A bridge rectifier in a server power supply gives off 15 W, and this piece passes that to air at up to 53 °C, warmed by the parts before it and drawn past by a fan along the rectifier's width. The rectifier is 30 mm wide and stands upright under a board, its back flat on the sink, with an M3 screw 16.25 mm below the board's face. Behind that back there are 18.7 mm to a steel wall, or 17.4 mm within 1 mm of the board, and below the board 32.4 mm to a steel floor; a steel hook comes within 17 mm of the back, from 28.7 mm below the board downward. Keep 3 mm from all steel. Along the air, neighbours leave 20 mm to one side of the screw and 17 mm to the other, where a thermistor is glued to the sink's end. The sink is soldered to the board; 200,000 a year.

Extruded 6063 suits a comb whose fins lie along the airflow, and each sink is then just a sawn length, drilled and tapped. I take 34 mm, a little more than the rectifier.

The web is 4.5 mm thick and 29 mm high, which stays 3.4 mm off the floor. Eight fins, 1 mm thick with 2.5 mm gaps, reach back 11 mm. The lowest is only 9.5 mm long, so that it keeps 3 mm from the hook.

The fins' sides and the web between them give about 66 cm². With an assumed 50 W/m²K, 15 W gives 15 / (0.0066 x 50) = 45 K over the air, so about 98 °C at the sink, which has to be measured.

The M3 hole falls midway between two fins, so the tap runs out through the web. Aluminium won't take ordinary solder, so two 1.9 mm holes, 6 mm deep in the web's upper edge, take pressed 2 mm pins that do.

CAD program (CadQuery, mm):

```python
"""Bridge sink."""

import cadquery as cq

M3 = 3
SINK_WEB = 4.5
FIN_T = 1
FIN_PITCH = 3.5
FIN_LONG = 11
FINS = 8
SINK_H, SINK_PIN_HOLE, SINK_PIN_DEEP, LAST_FIN, TAP_DEEP = FINS * FIN_PITCH + FIN_T, 1.9, 6, 9.5, SINK_WEB + 1
BRIDGE_SINK = 34
BRIDGE_HOLE = FIN_T / 2 + 4.5 * FIN_PITCH


def sink_section():
    """(y, z) of the extruded comb that hangs from the board; its last fin keeps 3 from the steel hook."""
    # The fins' slight taper and round roots are left out
    points = [(0, -SINK_H), (0, 0), (-SINK_WEB, 0)]
    for k in range(1, FINS + 1):
        z, tip = -k * FIN_PITCH, -SINK_WEB - (FIN_LONG if k < FINS else LAST_FIN)
        points += [(-SINK_WEB, z), (tip, z), (tip, z - FIN_T), (-SINK_WEB, z - FIN_T)]
    return points[:-1]


def sink_pins(long):
    return [(s * long / 4, -SINK_WEB / 2) for s in (-1, 1)]


long = BRIDGE_SINK
screws = [0]
height = BRIDGE_HOLE

result = (
    cq.Workplane("YZ")
    .polyline(sink_section())
    .close()
    .extrude(long / 2, both=True)
    .copyWorkplane(cq.Workplane("ZX", origin=(0, 0, -height)))
    .pushPoints([(0, x) for x in screws])
    .hole(M3, TAP_DEEP)
    .copyWorkplane(cq.Workplane("XY"))
    .pushPoints(sink_pins(long))
    .hole(SINK_PIN_HOLE, SINK_PIN_DEEP)
)
```
